- Pivot and clamp of a small friction hinge; two in each webcam, 400,000 a year.
- Datum: the underside of its head. From there it passes a coil spring held at 6 mm long (6 mm outside, 3.6 mm bore at the tightest), a plastic knuckle 18.4 mm wide and a 3 mm plastic wall, both bored 3.6 mm.
- Ends in a standard M2.5 nut, 2 mm thick, whose near face is at 27.4 mm and which cannot turn.
- The spring's length sets the hinge's friction and must not need adjusting.
- Spring load up to 107 N; tightened once with 0.25 N m, then must not loosen as the hinge turns.
- Room: the head sits in a 6.3 mm bore with 1.9 mm of height. Past the nut's far face there is 2.9 mm.
- Dry indoor use.

The length between head and nut has to be built in, so this is a shoulder bolt. The 27.4 mm shoulder stops hard on the nut and leaves the spring exactly 6 mm.

Tightening gives about 250 / (0.2 × 2.5) = 500 N of clamp, well above the spring's 107 N, so the thread stays locked. On the 1.9 mm relief that is 500 / 2.8 = 180 MPa, which cold-headed C10C carries.

- The shoulder is 3.4 mm, 0.2 mm under the tightest bore.
- The relief, 0.6 mm wide, lets the thread finish clear of the shoulder so the nut seats flat.
- The threaded end is 3.5 mm long, so it passes right through the nut.
- The head is 6.2 x 1.8 mm to suit its bore, with a 2.5 mm hexagon socket 1.2 mm deep, since no spanner can reach it.

At this volume it is cold headed, thread rolled and zinc plated, with little waste.

CAD program (FreeCAD, mm):

```python
"""Hinge bolt."""

import math

import FreeCAD as App
import Part
from FreeCAD import Vector

KNUCKLE_W = 18.4
NUT_X = 12.2
BOLT_D, BOLT_HEAD_D, BOLT_HEAD_H, KEY_AF, KEY_DEPTH = 3.4, 6.2, 1.8, 2.5, 1.2
THREAD_D = 2.5
THREAD_L = 3.5
RELIEF_D = 1.9
RELIEF_W = 0.6
SPRING_L = 6
BOLT_X = KNUCKLE_W / 2 + SPRING_L
BOLT_GRIP = BOLT_X + NUT_X


r, thread, relief, tip = BOLT_D / 2, THREAD_D / 2, RELIEF_D / 2, -BOLT_GRIP - THREAD_L

key_r = KEY_AF / math.cos(math.pi / 6) / 2
corners = [
    Vector(key_r * math.cos(i * math.pi / 3), key_r * math.sin(i * math.pi / 3), BOLT_HEAD_H)
    for i in range(6)
]
key = Part.Face(Part.makePolygon(corners + corners[:1])).extrude(Vector(0, 0, -KEY_DEPTH))

head = Part.makeCylinder(BOLT_HEAD_D / 2, BOLT_HEAD_H)
rim = [e for e in head.Edges if e.BoundBox.ZMin > BOLT_HEAD_H / 2]
head = head.makeChamfer(0.3, rim)

shank = Part.makeCylinder(r, BOLT_GRIP, Vector(0, 0, -BOLT_GRIP))
neck = Part.makeCylinder(relief, RELIEF_W, Vector(0, 0, -BOLT_GRIP - RELIEF_W))
end = Part.makeCylinder(thread, THREAD_L - RELIEF_W, Vector(0, 0, tip))

result = head.multiFuse([shank, neck, end]).cut(key)
Part.show(result)
```
